An angle sensor reads a disc magnet, 6 mm across and 2.5 mm thick, that must sit centred on the end of a slow 3 mm stainless rod. The rod comes out of a hollow motor shaft, 9 mm across, that turns up to a hundred times faster and ends 3.4 mm short of the rod's tip. A fixed brake with a 16 mm bore surrounds them, and the sensor's board lies 4.6 mm beyond the tip. Make the part that holds magnet and rod together, 600 a year; it carries no load but must not disturb the magnet's field.

Brass does not bend the field, and C360 turns quickly from bar, so the piece is drilled and parted off in one go.

It is a sleeve 8 mm across and 5.4 mm long. A 3.05 mm bore slides on the rod, and a 6.05 mm pocket, 2.5 mm deep, takes the magnet flush. The magnet rests on the rod's own end, so the rod sets the sensing gap and not the glue. Both are bonded, and the 0.05 mm of play leaves room for the adhesive.

Length comes from the fast shaft behind. The sleeve grips 2.9 mm of the rod and stops 0.5 mm short of the shaft's end. At 8 mm outside it leaves 1 mm of wall round the magnet and 4 mm to the brake's bore. Tumbling takes off the burrs.

The model, in CadQuery:

```python
"""Magnet holder, in its place on the rod: z runs toward the sensor, from 2.4 mm before the rod's foot, so the rod's tip is at z = 84.4."""

import cadquery as cq

ROD = 3
ROD_LONG = 82
ROD_Z = 2.4
HOLDER = 8
HOLDER_Z = 81.5
MAGNET = 6
MAGNET_THICK = 2.5
HOLDER_TOP = ROD_Z + ROD_LONG + MAGNET_THICK

result = (
    cq.Workplane("XY", origin=(0, 0, HOLDER_TOP))
    .circle(HOLDER / 2)
    .extrude(HOLDER_Z - HOLDER_TOP)
    .faces(">Z")
    .workplane()
    .cboreHole(ROD + 0.05, MAGNET + 0.05, MAGNET_THICK)
)
```
